At each end of an overhead rail, a block holds the rubber-like buffer that an inspection robot hits if its brakes fail; 300 blocks are needed a year. Taking the buffer's seat as x = 0, the block is bolted to one side of the rail's 5 mm web by two M5 x 12 screws that come through the web at x = 9 and 22 mm. The buffer is 20 mm across with an M6 stud 10 mm long; its axis runs along the rail, level with the bolts and 19.5 mm out from the web's face. It pushes with up to 300 N. The web is flat from 13 mm below the bolt line to 20 mm above it. The air is damp and dusty.

The push of 300 N acts 19.5 mm off the web, so it tips the block with 5.9 N m. About the far edge that pulls the nearer screw with some 240 N, which is little for an M5. A plain block therefore does, sawn from 6061 flat bar and tapped in a jig.

- It stands 30 mm out from the web and is 25 mm high, so the whole 20 mm buffer is backed by metal. Half the height, 12.5 mm, stays on the flat of the web.
- It is 30 mm long, which leaves 8 mm behind the second screw.
- The M5 threads are 9 mm deep; 7 mm of each screw reaches into them past the web.
- The M6 thread is 12 mm deep for the 10 mm stud, so the buffer seats before the stud bottoms. Nearly 6 mm of metal stays between this hole and the drilled ends of the M5 holes.

CAD program (build123d, mm):

```python
"""End stop. Lies on the web with z = 0; its buffer's face is x = 0."""

from build123d import *

PITCH = {1.6: 0.35, 2: 0.4, 2.5: 0.45, 3: 0.5, 4: 0.7, 5: 0.8, 6: 1, 8: 1.25}
RAIL_WEB = 5
STOP_L = 30
STOP_W = 30
STOP_H = 25
STOP_HOLES = (9, 22)
BUFFER_Y = 22
BUFFER_STUD = (6, 10)
UP = (0, 0, 1)
DOWN = (0, 0, -1)
RIGHT = (1, 0, 0)
LEFT = (-1, 0, 0)
BACK = (0, 1, 0)
UNDER = (Align.CENTER, Align.CENTER, Align.MAX)


def at(point, z=UP, x=None):
    """A place whose z axis points along z."""
    return Plane(origin=point, x_dir=x or (BACK if abs(z[0]) > 0.9 else RIGHT), z_dir=z).location


def bore(d, depth, lead_in=0):
    Cylinder(d / 2, depth, align=UNDER, mode=Mode.SUBTRACT)
    if lead_in:
        Cone(d / 2, d / 2 + lead_in, lead_in, align=UNDER, mode=Mode.SUBTRACT)


def tapped(d, depth):
    """A blind thread, with its core drilled on."""
    bore(d, depth)
    bore(d - PITCH[d], depth + 2 * PITCH[d])


with BuildPart() as stop:
    Box(STOP_L, STOP_H, STOP_W, align=(Align.MIN, Align.CENTER, Align.MIN))
    with Locations(*[at((x, 0, 0), DOWN) for x in STOP_HOLES]):
        tapped(5, 9)
    with Locations(at((0, 0, BUFFER_Y - RAIL_WEB / 2), LEFT)):
        tapped(BUFFER_STUD[0], BUFFER_STUD[1] + 2)

result = stop.part
```
